Top housing of a lift-off heating unit, with a lid sunk into it. Datum (mm): midway between the two plates; z up from the steel carrier plate's top.

- Carrier: M4 from below, (±153.5,-125), (±138,174).
- Drip pan: 216×174, centred, rim 2 thick, top z=10, on 2 mm foam to be squeezed by a third.
- Latches: feet 22×90 at (±128,0), seat z=3, M4 from above at y=±37, with an O-ring under each head.
- Hinge mounts: 25×24 at (±50.5,111), seat z=3, M4 at y=105, 117. O-rings 5×1.5 under both.
- Lid buffers: M4, (±98,140).
- Lid and handle: 270 wide, y=-127 to 122 when shut; the lid opens until upright and swings back to y=151. Lid cable crosses the hinge line at x=24, z=34.
- Outside: sides x=±165, top z=55, rear y=193, lower seam z=-16; front seam y=-148, leaning forward 33°.
- Rear opening for lever and air: 244 wide, up to z=3.
- Finger scoops in the base, under the lower edge of each side: centred at y=27, 104 long, 9 deep, 12 high.

Staff lift the unit by this part, 105 N. Spills must stay on top; wiped with ethanol. 3,000 a year.

Spills decide the form: the lid lies in a closed tub, 284 × 299 mm at its floor, whose only large opening is covered by the drip pan. It is injection moulded in PC-ABS V0, 3 mm thick and pulled upward, with 2° on the tub's walls.

The ledge under the pan's rim lies at z = 6.6. That leaves 1.4 mm for the 2 mm foam, a squeeze of 30%. Latches and hinge mounts stand in sunk pockets with closed floors. Round each screw hole is a seat 1.15 mm deep, which squeezes the 1.5 mm O-ring by 23%. The two holes for the lid buffers have no such seat. The buffers' rubber seals on the floor, but a plain screw lets spills past its head, so these screws too have an O-ring under the head.

A hump between the hinges covers the lid's cable. Left open, the cable's hole in its crown, 14 × 8 mm, would let a splash run down to the carrier and its wiring. The hole goes straight down through the rounded crown, so its edge is 3 mm deep at the rear and 4.2 mm at the front. A split silicone plug, moulded with a groove to match, closes it round the leads. The lower edge has a finger hold on each side, so each hand lifts about 53 N. Four bosses take threaded inserts for the carrier's screws. Their bores are 5.6 mm, as the usual M4 insert, melted in, needs; 5 mm would be 0.6 mm too tight. The bosses are 10 mm across, which leaves a wall of 2.2 mm, where 9 mm would leave only 1.7 mm.

The part in FreeCAD (millimetres):

```python
"""Module housing. The brief's datum lies at (0, 355, 199) in this program; z is up in both."""

import FreeCAD as App
import Part
from FreeCAD import Vector
from math import cos, radians, tan

HALF, REAR, SEAM, WALL, GAP = 165, 548, 183, 3, 0.4
SIDE_R, SIDE_Y, SIDE_Z = 8000, 230, 80
TOP, TOP_R, TOP_Y = 254, 3400, 450
SEAM_Y, SEAM_LEAN = 207, 33
SCOOP_Y = 382
SCOOP_L = 76
NOTCH_X = 122
NOTCH_Z = (178, 202)
MID, DECK, RECESS_X, RECESS_Y = 355, 209, 142, (210, 509)  # y of the brief's datum; floor of the recess
PLATE_Z = 197
PLATE_T = 2
PLATE_TOP = PLATE_Z + PLATE_T
SEAT_Z, RING_SEAT = PLATE_TOP + WALL, (8.4, 1.15)  # floor of the pockets for latches and hinges, and its seats for O-rings 5 x 1.5
HOUSING_BOSSES = [(-153.5, 230), (153.5, 230), (-138, 529), (138, 529)]
PAN = (216, 174)
RIM_T = 2
RIM_GASKET_T = 2
LEDGE_Z, PAN_OPENING = DECK - RIM_T - 0.7 * RIM_GASKET_T, (206, 164)
BUFFERS = [(-98, 495), (98, 495)]
LATCH_X = 117
LATCH = (22, 90)
LATCH_SCREWS = [(11, -37), (11, 37)]
HINGE_Y = 111
HINGE_Z = 233
KNUCKLE = 12
MOUNT_X = (38, 63)
MOUNT_SCREWS, LID_LEAD_X = (-6, 6), 24
SIDES = (-1, 1)


def slope(degrees):
    return tan(radians(degrees))


def grown(size, by):
    return [v + 2 * by for v in size]


def both_sides(*spots):
    return [(s * x, y) for s in SIDES for x, y in spots]


def clearance(d):
    return {3: 3.4, 4: 4.5, 5: 5.5}[d]


def outline(size, r, x, y, z):
    """A rectangle, with round corners if r is given."""
    w, h = size[0] / 2, size[1] / 2
    if not r:
        corners = [(w, h), (-w, h), (-w, -h), (w, -h), (w, h)]
        return Part.makePolygon([Vector(x + a, y + b, z) for a, b in corners])
    centres = [(w - r, h - r), (r - w, h - r), (r - w, r - h), (w - r, r - h)]
    arcs = [Part.makeCircle(r, Vector(x + a, y + b, z), Vector(0, 0, 1), 90 * i, 90 * i + 90)
            for i, (a, b) in enumerate(centres)]
    edges = []
    for arc, following in zip(arcs, arcs[1:] + arcs[:1]):
        side = Part.makeLine(arc.valueAt(arc.LastParameter), following.valueAt(following.FirstParameter))
        edges += [arc, side]
    return Part.Wire(edges)


def pad(size, r, z0, z1, taper=0, spots=((0, 0),)):
    """Rectangles with round corners, drawn at z0, that run to z1 and narrow by the taper."""
    by = -abs(z1 - z0) * slope(taper)
    return [Part.makeLoft([outline(size, r, x, y, z0),
                           outline(grown(size, by), r + by if r else 0, x, y, z1)], True, True)
            for x, y in spots]


def rod(d, z0, z1, taper=0, spots=((0, 0),)):
    """The same with circles."""
    r, h = d / 2, z1 - z0
    if not taper:
        return [Part.makeCylinder(r, h, Vector(x, y, z0)) for x, y in spots]
    return [Part.makeCone(r, r - h * slope(taper), h, Vector(x, y, z0)) for x, y in spots]


def bosses(d, bore, z0, z1, spots):
    """Cored screw bosses, from their tips at z0 to their roots."""
    return Part.makeCompound(rod(d, z0, z1, -1, spots)).cut(rod(bore, z0, z1, 0.6, spots))


def across(points, half):
    """An outline seen from the side, drawn across the instrument."""
    corners = [Vector(-half, y, z) for y, z in points]
    return Part.Face(Part.makePolygon(corners + corners[:1])).extrude(Vector(2 * half, 0, 0))


def ball(r, centre, axis):
    """A sphere, turned to keep its seam and poles off the instrument."""
    sphere = Part.makeSphere(r)
    sphere.Placement = App.Placement(centre, App.Rotation(axis, 90))
    return sphere


def hull(inset=0, lean=0):
    """The outside of the instrument around the module, or a skin so far inside it; lean drafts the back above the seam."""
    front, low, high = 100, 100, 277
    back = [(REAR - inset - (z - SEAM) * slope(lean), z) for z in (low, high)]
    body = across([(front, low)] + back + [(front, high)], 200)
    for s in SIDES:
        body = body.common(ball(SIDE_R - inset, Vector(s * (HALF - SIDE_R), SIDE_Y, SIDE_Z), Vector(0, 0, 1)))
    body = body.common(ball(TOP_R - inset, Vector(0, TOP_Y, TOP - TOP_R), Vector(1, 0, 0))).Solids[0]
    shoulders = [e for e in body.Edges if e.CenterOfMass.z > SEAM and e.BoundBox.YLength > 300]
    body = body.makeFillet(22 - inset, shoulders)
    rear = max([f for f in body.Faces if isinstance(f.Surface, Part.Plane)], key=lambda f: f.CenterOfMass.y)
    return body.makeFillet(8 - inset, [e for e in rear.Edges if e.BoundBox.ZMax > SEAM])


def seam_at(z):
    """The slanted seam in front of the module."""
    return SEAM_Y - (z - SEAM) * slope(SEAM_LEAN), z


def module_zone():
    """The module's outline seen from the side, less half the seam's gap."""
    low, high = SEAM + GAP / 2, 330
    shift = GAP / 2 / cos(radians(SEAM_LEAN))
    front = [(y + shift, z) for y, z in (seam_at(low), seam_at(high))]
    return across(front + [(650, high), (650, low)], 250)


def housing_form(inset):
    """The hull with the lid's recess, its closed pockets, and the hump between the hinges that hides the lid's cable."""
    size, centre = (2 * RECESS_X, RECESS_Y[1] - RECESS_Y[0]), (0, sum(RECESS_Y) / 2)
    recess = pad(grown(size, inset), 14 + inset, DECK - inset, TOP + 5, -2, [centre])[0]
    floor = min(recess.Faces, key=lambda f: f.CenterOfMass.z)
    recess = recess.makeFillet(2 + inset, floor.Edges)
    form = hull(inset, 1.5).cut(recess).Solids[0]
    if not inset:
        # the rear edge of the rim; the fillet runs on around the recess
        rim = [e for e in form.Edges
               if abs(e.CenterOfMass.x) < 1 and 0 < e.CenterOfMass.y - RECESS_Y[1] < 5 and e.CenterOfMass.z > DECK + 9]
        form = form.makeFillet(2, rim)
    form = form.fuse(hump(inset))
    pockets = pad(grown(PAN, GAP + inset), 8 + GAP + inset, LEDGE_Z - inset, DECK, -1, [(0, MID)])
    for seat, x, y in ((LATCH, LATCH_X + LATCH[0] / 2, MID),
                       ((MOUNT_X[1] - MOUNT_X[0], 2 * KNUCKLE), sum(MOUNT_X) / 2, MID + HINGE_Y)):
        pockets += pad(grown(seat, 0.5 + inset), 1 + inset, SEAT_Z - inset, DECK, -1, both_sides((x, y)))
    return form.cut(pockets)


def hump(inset):
    block = pad(grown((2 * MOUNT_X[0] - 2, 2 * KNUCKLE), -inset), 0, DECK - WALL - 1,
                HINGE_Z + KNUCKLE - 0.5 - inset, 1, [(0, MID + HINGE_Y)])[0]
    top = max(block.Faces, key=lambda f: f.CenterOfMass.z)
    return block.makeFillet(KNUCKLE - 1 - inset, [e for e in top.Edges if e.BoundBox.XLength > e.BoundBox.YLength])


def housing_notches():
    """The rear opening for air and lever, and the finger holds at the sides."""
    return (pad((2 * NOTCH_X, 20), 0, NOTCH_Z[1], SEAM - 1, -2, [(0, REAR)])
            + pad((20, SCOOP_L + 10), 0, SEAM + 3, SEAM - 1, -20, [(s * HALF, SCOOP_Y) for s in SIDES]))


LATCH_HOLES = [(s * (LATCH_X + x), MID + y) for s in SIDES for x, y in LATCH_SCREWS]
MOUNT_HOLES = [(s * sum(MOUNT_X) / 2, MID + HINGE_Y + y) for s in SIDES for y in MOUNT_SCREWS]

posts = bosses(10, 5.6, PLATE_TOP, TOP, HOUSING_BOSSES)
posts = posts.cut(rod(5.6, PLATE_Z, PLATE_TOP + 9, 0, HOUSING_BOSSES))  # for M4 inserts, melted in
posts = posts.common(hull(WALL / 2, 1.5))

housing = housing_form(0).common(module_zone()).cut(housing_form(WALL))
buffers = rod(10, PLATE_TOP, DECK - WALL, -1, BUFFERS)
feet = pad((2, 4), 0, PLATE_TOP, LEDGE_Z - WALL, -1, [(x, MID - PAN[1] / 2 + 1) for x in (-63, 0, 63)])  # feet under the ledge
housing = housing.fuse(posts.Solids + buffers + feet).removeSplitter()

housing = housing.cut(rod(clearance(4), PLATE_TOP, DECK, 0.6, BUFFERS))  # sealed by the buffers' rubber and O-rings under the heads
housing = housing.cut(pad(PAN_OPENING, 4, LEDGE_Z - WALL, LEDGE_Z, 0, [(0, MID)]))
housing = housing.cut(rod(clearance(4), PLATE_TOP, SEAT_Z, 0, LATCH_HOLES + MOUNT_HOLES))
housing = housing.cut(rod(RING_SEAT[0], SEAT_Z - RING_SEAT[1], SEAT_Z, 0, LATCH_HOLES + MOUNT_HOLES))
housing = housing.cut(pad((14, 8), 3, HINGE_Z, TOP, -1, [(LID_LEAD_X, MID + HINGE_Y - 3)]))  # a split plug closes it round the leads
housing = housing.cut(housing_notches())

result = housing
Part.show(result)
```
